A roller conveyor carries timber packs of up to 1 tonne. This is the long side member opposite the chains. It holds one end of every roller axle.

Datum: mid-length, on the lower edge of the inner face.
- Twenty axles, 20 mm in diameter, at a pitch of 298.45 mm, symmetrical about the middle and 180 mm up. Each reaches 14 mm past the inner face.
- A roller is fitted by plugging in this end while the far end is still 3 degrees high, then swinging it down. No tool can reach this side.
- Cross sleepers carry the member at -2,695, -1,575, -85, 1,365 and 2,825 mm.
- Load: up to 0.75 kN at an axle.
- 12 a year, in a sawdust-filled hall.

The axle ends need a wall to plug into and a hollow behind it. A rectangular tube gives both, and keeps sawdust out once capped. I choose 50 x 200 x 4 mm in S235, 6,000 mm long. The outer axles then sit 165 mm from the ends.

The depth comes from the axle height: a 200 mm tube puts the holes 20 mm below its top. Strength is not the issue. An axle end presses on the 4 mm wall with 750 / (20 x 4) = 9 MPa.

The holes are 20.5 mm and go through the inner wall only. In a 4 mm wall, that half millimetre lets the axle tilt by more than 5 degrees, so 3 degrees during fitting is easy. The outer face stays closed.

The tube is sawn, then drilled in a jig that sets the pitch, because chains of fixed length link the rollers. The sawn ends are deburred.

CAD program (FreeCAD, mm):

```python
"""Near conveyor side. The rollers' axles plug into its inner wall, which faces +y.
The origin is the centre of the tube; the brief's datum lies at y = 25, z = -100."""

import FreeCAD as App
import Part
from FreeCAD import Vector

FRONT = Vector(0, -1, 0)
EDGE_BREAK = 0.5  # on cut edges that a hand meets


def row(count, pitch, middle=0):
    return [middle + (k - (count - 1) / 2) * pitch for k in range(count)]


CONVEYOR_L = 6000
CONVEYOR_X = -865
CONVEYOR_W, CONVEYOR_H, CONVEYOR_WALL = 50, 200, 4
SLEEPER_H = 60
CHAIN_PITCH, SPROCKET_TEETH, ROLLER_LINKS = 12.7, 17, 64  # roller chain 08B
ROLLER_PITCH = (ROLLER_LINKS - SPROCKET_TEETH) / 2 * CHAIN_PITCH
ROLLER_COUNT = 20
ROLLER_Z = 240
ROLLER_AXLE = 20
ROLLER_XS = row(ROLLER_COUNT, ROLLER_PITCH, CONVEYOR_X)


def rods(d, way, points, length):
    """A cylinder from each point along way."""
    return [Part.makeCylinder(d / 2, length, point, way) for point in points]


def break_ends(stock, length):
    """Breaks the outer edge at both sawn ends of a bar, tube or profile."""
    ends = [f for f in stock.Faces if abs(abs(f.CenterOfMass.x) - length / 2) < 0.01]
    return stock.makeChamfer(EDGE_BREAK, [edge for end in ends for edge in end.OuterWire.Edges])


def rounded_bar(length, w, h, r):
    """Bar along x, centred on the origin, with its long edges rounded."""
    bar = Part.makeBox(length, w, h, Vector(-length / 2, -w / 2, -h / 2))
    return bar.makeFillet(r, [e for e in bar.Edges if abs(e.CenterOfMass.x) < 0.01])


def hollow_section(length, w, h, wall):
    """Cold-formed hollow section to EN 10219."""
    outer = rounded_bar(length, w, h, 2 * wall)
    inner = rounded_bar(length, w - 2 * wall, h - 2 * wall, wall)
    return outer.cut(inner)


CONVEYOR_MID = SLEEPER_H + CONVEYOR_H / 2


def roller_holes(y):
    return [Vector(x - CONVEYOR_X, y, ROLLER_Z - CONVEYOR_MID) for x in ROLLER_XS]


side = hollow_section(CONVEYOR_L, CONVEYOR_W, CONVEYOR_H, CONVEYOR_WALL)
side = break_ends(side, CONVEYOR_L)
side = side.cut(rods(ROLLER_AXLE + 0.5, FRONT, roller_holes(CONVEYOR_W / 2), CONVEYOR_WALL))

result = side
Part.show(result)
```
